Design the beam that carries a toy rover's three left wheels and their gears. Datum: middle axle, on the chassis face; x to the tail, y up, z outward, in mm.

- Wheels at x −50, 0, 50: hubs 3.4 across, z 9.9–17.9, on headed steel pins 1.5 x 12.
- Idler at (−25, 3.17), z 6.3–9.5, on a pin 1.5 x 7.
- Output shaft 1.7 at (25, 3.17), inner end z −0.6; gear radius 9.1.
- Cluster gear, radius 7, on a 1 x 5 dowel at (14.89, 0).
- Motor can 6 x 15 at (20.61, −5.73), face at z 0, body inboard.
- Gear cover on z 4.5: 1.24 hole at (36, 1.2), screws at (4.9, 4.1) and (37.2, −2.5).
- Chassis: screws at (−12, 3.7) and (4.9, 4.1), 1.7 hole at (−4.5, −1.5).
- Cage bosses end at z 3.3, screws at (±50, 10).

Screws are 1.4. Wheel torque reaches 36 mNm; the 83 g rover falls 2.5 m. 100,000 a year.

One piece has to hold every gear centre, so inner bearings, pin seats and motor socket are all moulded together in nylon, which also takes knocks.

The beam is a channel 4.5 mm deep with a 0.65 mm web and 0.8 mm sides. Round humps widen it over the gears, and slots lighten the web.

The wheel stubs are cored from inboard. Each pin presses into a 1.42 mm blind seat until it meets the floor, which leaves the hub 0.2 mm of play at each end without gauging. Beyond the seat a cup surrounds the hub with 0.2 mm to spare. In a fall the hub meets the cup, and the pin doesn't take the whole blow.

The motor pushes into a socket 6 mm deep with a 5.93 mm bore. One peg places the rail on the chassis and another, with the dowel, locates the cover, because the 1.6 mm screw holes are too loose to do it. A single peg can't stop the rail tilting, though: within the play of the two chassis screws the end wheels can rise or drop 0.6 mm. The cage screws, 100 mm apart, hold each end of the rail to within 0.1 mm on the cage, so the chassis screws are tightened after them.

CAD program (build123d, mm):

```python
"""Left rail."""

from functools import cache
from math import cos, radians, sin, sqrt, tan
from build123d import *

DRAFT = 0.6
SKIN = 0.65  # nylon walls of the rover
SMALL_PILOT = 1.1
SMALL_CLEAR = 1.6
SMALL_BOSS = 3.0
WHEELBASE = 50
WHEEL_X = 43.3
HUB_FROM = 3.6
HUB_TO = 11.6
PIN_FLOOR = 0.8
PIN_L = 12
IDLER_PIN_L = 7
RUN_PLAY, PIN_SEAT, END_PLAY = 0.1, 1.42, 0.2  # the bearings' play on the diameter is as fine as the teeth
RING_GEAR = (0.7, 58, -0.2, 1)
WHEEL_PINION = (0.7, 14, 0.2, 1)
OUTPUT_GEAR, CLUSTER_PINION = (0.4, 44, -0.35, 1.1), (0.4, 9, 0.35, 0.9)
CLUSTER_GEAR, MOTOR_PINION = (0.3, 45, -0.35, 1.1), (0.3, 9, 0.35, 0.9)
PINION_HUB = 3.2
SHAFT_D = 1.7
SHAFT_FROM = -0.6
DOWEL_D = 1
CLUSTER_FROM = 1
DRIVE_D = 6
DRIVE_SOCKET = 6
CAN_FIT = 0.07
DOWEL_FIT = 0.01


def centres(a, b):
    return a[0] * (a[1] + b[1]) / 2


def polar(r, angle, about=(0, 0)):
    return about[0] + r * cos(radians(angle)), about[1] + r * sin(radians(angle))


RAIL_X, RAIL_R, RAIL_DEPTH, RAIL_WALL = 37, 6, 4.5, 0.8
AXLES = [(k * WHEELBASE, 0) for k in (-1, 0, 1)]
PINION_RISE = sqrt(centres(RING_GEAR, WHEEL_PINION) ** 2 - (WHEELBASE / 2) ** 2)
IDLER_AT, OUTPUT_AT = (-WHEELBASE / 2, PINION_RISE), (WHEELBASE / 2, PINION_RISE)
CLUSTER_AT = (OUTPUT_AT[0] - sqrt(centres(OUTPUT_GEAR, CLUSTER_PINION) ** 2 - PINION_RISE**2), 0)
MOTOR_AT = polar(centres(CLUSTER_GEAR, MOTOR_PINION), -45, CLUSTER_AT)
GEAR_CASE = [(OUTPUT_AT, 10.3), (CLUSTER_AT, 8.2), (MOTOR_AT, 4.4)]  # centre and outside radius of each hump
WHEEL_FACE = WHEEL_X - RAIL_X
STUB_TO, STUB_CUP = WHEEL_FACE + HUB_FROM - END_PLAY, 5.6
PIN_AT, IDLER_PIN_AT = WHEEL_FACE + HUB_TO + END_PLAY, WHEEL_FACE + PINION_HUB + END_PLAY  # under the heads
STUB_CORE, IDLER_CORE = PIN_AT - PIN_L - PIN_FLOOR, IDLER_PIN_AT - IDLER_PIN_L - PIN_FLOOR
EAR_RISE, EYE_DROP, EAR_D, EAR_NECK, EAR_T = 10, 8, 5, 4.2, 1.2
RAIL_SCREW, SHARED_SCREW, COVER_SCREW = (-12, 3.7), (4.9, 4.1), (37.2, -2.5)
RAIL_PEG, COVER_PEG, COVER_PEG_D = (-4.5, -1.5), (36, 1.2), 1.2
RAIL_SLOTS = [((-41, 0), 9), ((-32, -1.8), 5), ((-15.5, -1.8), 15), ((43, 1.5), 6)]  # centre, length


def level(z):
    return Plane.XY.offset(z)


def lean(height, angle=DRAFT):
    return height * tan(radians(angle))


def turned(points):
    """A solid of revolution about z from (radius, height) corners."""
    with BuildPart() as part:
        with BuildSketch(Plane.XZ):
            Polygon(*points, align=None)
        revolve(axis=Axis.Z)
    return part.part


def post(d, z0, z1):
    """A drafted round post that is d across at its tip z1; taken away, it is a drafted hole with its floor there."""
    return turned([(0, z0), (d / 2 + lean(abs(z1 - z0)), z0), (d / 2, z1), (0, z1)])


def rod(d, z0, z1):
    return turned([(0, z0), (d / 2, z0), (d / 2, z1), (0, z1)])


def seat(d, mouth, floor, lead=0.25):
    """A plain bore with a lead-in at its mouth."""
    step = lead if floor > mouth else -lead
    return turned([(0, mouth), (d / 2 + lead, mouth), (d / 2, mouth + step), (d / 2, floor), (0, floor)])


def rail_body(inset, z0, z1, gear_case=True, beam=True):
    """The rail's outside, or with an inset a room in it; it widens outward by the draft."""
    grow = lean(z0) - inset
    with BuildPart() as body:
        if beam:
            with BuildSketch(level(z0)):
                SlotCenterToCenter(2 * WHEELBASE, 2 * (RAIL_R + grow))
            extrude(amount=z1 - z0, taper=-DRAFT)
        for at, r in GEAR_CASE if gear_case else []:
            with Locations(at):
                add(post(2 * (r + grow), z1, z0))
    return body.part


def rail_channels():
    with BuildPart() as rooms:
        add(rail_body(RAIL_WALL, SKIN, RAIL_DEPTH, gear_case=False))
        for at, r in GEAR_CASE:
            with Locations(at):
                add(post(2 * r + 0.2, SKIN, RAIL_DEPTH), mode=Mode.SUBTRACT)
    return rooms.part


@cache
def make_left_rail():
    with BuildPart() as rail:
        add(rail_body(0, 0, RAIL_DEPTH))
        with BuildSketch(level(RAIL_DEPTH)):
            for x in (-WHEELBASE, WHEELBASE):
                with Locations((x, EAR_RISE), (x, -EYE_DROP)):
                    Circle(EAR_D / 2)
                with Locations((x, (EAR_RISE + RAIL_R - 1) / 2)):
                    Rectangle(EAR_NECK, EAR_RISE - RAIL_R + 1)
        extrude(amount=-EAR_T)
        add(rail_channels(), mode=Mode.SUBTRACT)
        add(rail_body(SKIN, SKIN, RAIL_DEPTH, beam=False), mode=Mode.SUBTRACT)

        # stub axles, cored from inboard; a cup at the tip shrouds the wheel's hub, and takes the blow off the pin in a fall
        with Locations(*AXLES):
            add(post(5.2, 0, STUB_TO + STUB_CUP))
            add(post(3.8, STUB_TO + STUB_CUP, STUB_TO), mode=Mode.SUBTRACT)
            add(post(3.9, 0, STUB_CORE), mode=Mode.SUBTRACT)
            add(seat(PIN_SEAT, STUB_TO, PIN_AT - PIN_L), mode=Mode.SUBTRACT)
        with Locations(IDLER_AT):
            add(post(3.2, 0, WHEEL_FACE - END_PLAY))
            add(rod(1.8, 0, IDLER_CORE), mode=Mode.SUBTRACT)
            add(seat(PIN_SEAT, WHEEL_FACE - END_PLAY, IDLER_PIN_AT - IDLER_PIN_L), mode=Mode.SUBTRACT)

        # gear bearings and the motor's socket
        with Locations(OUTPUT_AT):
            add(rod(3.5, 0, SHAFT_FROM))
            add(seat(SHAFT_D + RUN_PLAY, SKIN, SHAFT_FROM, 0.15), mode=Mode.SUBTRACT)
        with Locations(CLUSTER_AT):
            add(rod(2.6, SKIN, CLUSTER_FROM - 0.1))
            add(seat(DOWEL_D - DOWEL_FIT, CLUSTER_FROM - 0.1, 0, 0.1), mode=Mode.SUBTRACT)
        with Locations(MOTOR_AT):
            add(post(DRIVE_D + 2 * SKIN + 0.1, 0, -DRIVE_SOCKET))
            add(seat(DRIVE_D - CAN_FIT, -DRIVE_SOCKET, 0), mode=Mode.SUBTRACT)
            add(rod(4, 0, SKIN), mode=Mode.SUBTRACT)

        # screws, the peg that with the dowel clocks the cover, and the peg that places the rail on the chassis
        with Locations(COVER_PEG):
            add(post(2 * COVER_PEG_D, SKIN, RAIL_DEPTH))
            add(turned([(0, RAIL_DEPTH), (COVER_PEG_D / 2, RAIL_DEPTH), (COVER_PEG_D / 2, RAIL_DEPTH + SKIN), (COVER_PEG_D / 2 - 0.2, RAIL_DEPTH + SKIN + 0.3), (0, RAIL_DEPTH + SKIN + 0.3)]))
        with Locations(SHARED_SCREW, COVER_SCREW):
            add(post(SMALL_BOSS + 0.2, SKIN, RAIL_DEPTH))
        with Locations(COVER_SCREW):
            add(rod(SMALL_PILOT, 0, RAIL_DEPTH), mode=Mode.SUBTRACT)
        with Locations(RAIL_SCREW):
            add(rod(SMALL_BOSS + 0.2, SKIN, 2 * SKIN))
        with Locations(RAIL_SCREW, SHARED_SCREW, *[(x, y) for x in (-WHEELBASE, WHEELBASE) for y in (EAR_RISE, -EYE_DROP)]):
            add(rod(SMALL_CLEAR, 0, RAIL_DEPTH), mode=Mode.SUBTRACT)
        with Locations(RAIL_PEG):
            add(turned([(0, 0), (0.8, 0), (0.8, -1.1), (0.5, -1.4), (0, -1.4)]))

        # windows
        with BuildSketch():
            for at, length in RAIL_SLOTS:
                with Locations(at):
                    SlotOverall(length, 4)
            with Locations(*[polar(5.6, a, OUTPUT_AT) for a in (100, 5)]):
                Circle(2.8)
        extrude(amount=SKIN, mode=Mode.SUBTRACT)
    return rail.part


result = make_left_rail()
```
